We need the piece that carries the wire mesh inside the frame of a machine guard. The guard stands behind a robot table and must stop a dropped 0.6 kg bottle while people look through it.

- Frame: 35 mm square steel tube with 2 mm wall and 4 mm outer corners, welded up round your part. It leaves an opening 1070 mm wide and 1230 mm high.
- Mesh: 972 × 1130 mm, 4 mm steel wires at 34.5 mm pitch, centred in the opening. Its upright wires are welded to your part's front face, which lies 11 mm behind the tubes' middle plane.
- The outermost wires run 483 mm to each side of the centre, and 552 mm above and below it.
- Keep a clear view of at least 800 × 950 mm.

Indoor use, painted with the frame. 100 a year.

The part has to bridge from the tubes to the mesh and leave the middle open, so it is a flat sheet with one window. I cut it by laser from 2 mm S235. That matches the tube's wall, so neither side burns through first when they are welded. With its face 11 mm behind the middle plane, its back is at 13 mm, still on the flat of the tube, which ends at 13.5.

The outside is the full 1070 × 1230 mm, because the frame is closed up round it and needs no play for insertion. The corners have a 2 mm radius.

The window is 900 × 1060 mm, which leaves an even border of 85 mm. The outermost upright wires then lie 33 mm outside the window, on solid sheet, and all the upright wires run at least 35 mm onto the sheet at top and bottom, where they can be welded. The window's corners have a radius of 125 mm. The panel weighs about 5.9 kg.

The part in FreeCAD (millimetres):

```python
"""Guard panel, drawn lying flat: z = 0 is its front face, 11 mm behind the tubes' middle plane; z points to the front and y up the guard."""

import FreeCAD as App
import Part
from FreeCAD import Vector

TABLE_W = 1040
GUARD_TUBE = 35
GUARD_H = 1300
BRACKET_T = 14
SHIM_T = 1
GUARD_INSIDE = TABLE_W + 2 * (BRACKET_T + SHIM_T)
PANEL_T = 2
WINDOW_W = 900
WINDOW_H = 1060
WINDOW_R = 125


def oblong(w, h, r, z0, z1):
    """A plate centred on the z axis, from z0 to z1, with its upright edges rounded."""
    box = Part.makeBox(w, h, z1 - z0, Vector(-w / 2, -h / 2, z0))
    upright = [e for e in box.Edges if abs(e.CenterOfMass.z - (z0 + z1) / 2) < 1e-6]
    return box.makeFillet(r, upright)


panel = oblong(GUARD_INSIDE, GUARD_H - 2 * GUARD_TUBE, 2, -PANEL_T, 0)
panel = panel.cut(oblong(WINDOW_W, WINDOW_H, WINDOW_R, -PANEL_T, 0))

result = panel
Part.show(result)
```
